The exhaust pipe of a drone's two-stroke engine has to be bolted gas-tight to the cylinder, and unbolted for service.

- Engine port: flat face with a 20 mm bore and two M5 threads 42 mm apart, one above and one below the bore.
- Gasket: 1 mm mica, 34 × 58 mm with 8 mm corners and a 20 mm bore, to be pressed over its whole area.
- Pipe: stainless tube, 22 mm across with a 1 mm wall, leaving square to the face. It is welded on.
- Lock washers under the screw heads are 9 mm across and need a flat seat.
- Exhaust heat, vibration and salt air; gas at 0.1 bar.
- One per aircraft, 30 a year.

The pipe is stainless and is welded on, and the joint runs hot in salt air, so the flange is stainless 304 as well. It is laser cut from 3 mm sheet with a 20 mm hole, which is then milled out from the back to seat the pipe, and it is sprayed with heat-proof paint after welding.

The outline follows the gasket, 34 × 58 mm, so that it is pressed out to its edge. Round the bore a lip does the same. The pipe's hole is wider than the gasket's 20 mm bore, and right through the flange it would leave a ring of mica 1.1 mm wide loose in the hot gas. So it stops 0.5 mm short of the sealing face, and only a 20 mm hole goes on; the lip between them presses the ring, and 7 mm of width seals on each side. The play of the screws lets flange and gasket shift by up to 0.5 mm against each other, so their outlines are lined up before the screws are tightened. Gas pressure hardly matters: 0.1 bar over the pipe's area is about 4 N. The thickness serves to keep the face flat between the two screws and during welding.

The pipe's hole is 22.25 mm, an easy fit for welding, and 2.5 mm deep. The tube stops at the lip, 0.5 mm short of the sealing face, and is welded round its outside at the back, so neither its end nor the weld holds the flange off the gasket. The 5.5 mm screw holes leave 7 mm of metal to the pipe's hole. A lock washer ends 5.5 mm from the pipe, which leaves room for the weld.

The model, in CadQuery:

```python
"""Exhaust flange, lying on its sealing face: z = 0 goes against the gasket, and the screws, one above the other on the engine, lie along Y."""

import cadquery as cq

CLEAR = {3: 3.4, 4: 4.5, 5: 5.5, 6: 6.6}  # clearance holes, ISO 273 medium
PORT_BOLTS = (-21, 21)
PORT_T = 3
PIPE_D = 22
PIPE_WALL = 1
PIPE_PLAY = 0.25  # between a pipe and the hole that it is welded in
PIPE_INSET = 0.5  # the pipe ends so far inside its flange, on a lip that presses the gasket out to its bore


def make_exhaust_flange():
    return (
        cq.Workplane("XY")
        .box(34, 58, PORT_T, centered=(True, True, False))
        .edges("|Z")
        .fillet(8)
        .faces(">Z")
        .workplane(origin=(0, 0, PORT_T))
        .cboreHole(PIPE_D - 2 * PIPE_WALL, PIPE_D + PIPE_PLAY, PORT_T - PIPE_INSET)
        .pushPoints([(0, y) for y in PORT_BOLTS])
        .hole(CLEAR[5])
    )


result = make_exhaust_flange()
```
